We want a quiet 4:1 reduction between a small stepper and the filament feed of a 3D printer. Please design the large wheel.

The steel pinion has 12 teeth of module 0.5, 20° pressure angle, is 4 wide (x 32 to 36, in mm from the printhead's datum plane) and runs 15 from the wheel's axis. The motor gives 0.1 N·m at most, in both directions. The wheel presses onto a knurled 4 mm seat, x 32 to 39, against a shoulder at x 39.

Room: behind lies a fixed plate at x 31, with a bearing boss 10.5 in diameter up to x 32. A fixed pin's boss comes within 12.8 of the axis. In front, from x 36.2 on, a swinging arm comes within 4.7 of the axis.

There is no lubrication to rely on, and the air is warm. We need 300,000 a year.

4:1 from 12 teeth means 48, and (12 + 48) x 0.5 / 2 gives the 15 mm between centres. Moulded acetal runs quietly on steel without grease, and the teeth come finished from the tool.

The tip diameter is 25 mm, which leaves 0.3 mm to the pin's boss. The rim is 3.6 mm wide, inside the pinion's width, and keeps 0.3 mm to the bearing boss and to the arm. Full torque puts 0.1 / 0.003 = 33 N on a tooth, or about 33 / (3.6 x 0.5 x 0.4) = 46 MPa. Acetal stands that as a peak if the teeth have rounded roots; life under it has to be tested. Sharp corners between flanks and root could about double the stress there, to some 90 MPa, past acetal's yield of about 65 MPa. Each of these corners therefore has a radius of 0.2 mm. The mild notch that remains, with a second pair of teeth sharing the load near the tip, turns the 0.4 into about 0.36: 33 / (3.6 x 0.5 x 0.36) = 51 MPa, still below yield at room temperature. Warmth lowers the yield, to about 50 MPa at 60 °C, so the life test has to run in air as warm as the printer's. The gaps are 0.5 mm wide at the root and have room for both radii. These end about 0.15 mm above the root, and the pinion's tip bears on the flank only from 0.3 mm up.

A recess in front leaves a 2.4 mm web, close to the rim's thickness under the teeth, so both cool alike. The hub, 7.6 mm across, passes the arm and runs to the shoulder. Its 3.9 mm bore is 6.7 mm long, so that the knurl has enough plastic to grip. The gate sits on the web's back, clear of the teeth.

The part in FreeCAD (millimetres):

```python
"""Reduction wheel. Its axis is z here: z is the brief's x, from the same datum plane."""

import math
import FreeCAD as App
import Part
from FreeCAD import Vector

LEAD_IN = 0.3
MODULE = 0.5
WHEEL_TEETH = 48
ROOT_R = 0.2  # sharp roots could take the acetal past its yield
FEED_TEETH_X = (39, 42)


def bore(shape, start, end, d):
    """A round seat with a lead-in."""
    shape = shape.cut(Part.makeCylinder(d / 2, start - end, Vector(0, 0, end)))
    return shape.cut(Part.makeCone(d / 2, d / 2 + LEAD_IN, LEAD_IN, Vector(0, 0, start - LEAD_IN)))


def gear(teeth, start, end, phase=0, backlash=0.06):
    """A 20 degree involute gear; with phase 0 a tooth lies on +x."""
    pitch_r, angle = MODULE * teeth / 2, math.radians(20)
    base, root, tip = pitch_r * math.cos(angle), pitch_r - 1.25 * MODULE, pitch_r + MODULE

    def flank(r, tooth, side):
        roll = math.acos(min(base / r, 1))
        half = (math.pi * MODULE - 2 * backlash) / (4 * pitch_r) + math.tan(angle) - angle - math.tan(roll) + roll
        turn = math.radians(phase) + 2 * math.pi * tooth / teeth + side * half
        return Vector(r * math.cos(turn), r * math.sin(turn), start)

    low = max(base, root)
    edges = []
    for k in range(teeth):
        if low > root:
            edges.append(Part.LineSegment(flank(root, k, -1), flank(low, k, -1)).toShape())
        edges.append(Part.Arc(*(flank(r, k, -1) for r in (low, (low + tip) / 2, tip))).toShape())
        edges.append(Part.LineSegment(flank(tip, k, -1), flank(tip, k, 1)).toShape())
        edges.append(Part.Arc(*(flank(r, k, 1) for r in (tip, (low + tip) / 2, low))).toShape())
        if low > root:
            edges.append(Part.LineSegment(flank(low, k, 1), flank(root, k, 1)).toShape())
        edges.append(Part.LineSegment(flank(root, k, 1), flank(root, (k + 1) % teeth, -1)).toShape())
    blank = Part.Face(Part.Wire(edges)).extrude(Vector(0, 0, end - start))

    root_edges = [
        e for e in blank.Edges
        if e.BoundBox.ZLength > (end - start) / 2
        and math.hypot(e.CenterOfMass.x, e.CenterOfMass.y) < root + 0.01
    ]
    return blank.makeFillet(ROOT_R, root_edges)


WHEEL_SEAT_D = 4
WHEEL_X = (32.3, 35.9, FEED_TEETH_X[0])

wheel = gear(WHEEL_TEETH, WHEEL_X[0], WHEEL_X[1], backlash=0.1)
wheel = wheel.cut(Part.makeCylinder(19 / 2, 1.2, Vector(0, 0, WHEEL_X[1] - 1.2)))

hub_length = WHEEL_X[2] - WHEEL_X[0]
hub_r = 7.6 / 2
hub = Part.makeCone(hub_r, hub_r - hub_length * math.tan(math.radians(1)), hub_length, Vector(0, 0, WHEEL_X[0]))
wheel = wheel.fuse(hub).removeSplitter()

wheel = bore(wheel, WHEEL_X[2], WHEEL_X[0], WHEEL_SEAT_D - 0.1)

result = wheel
Part.show(result)
```
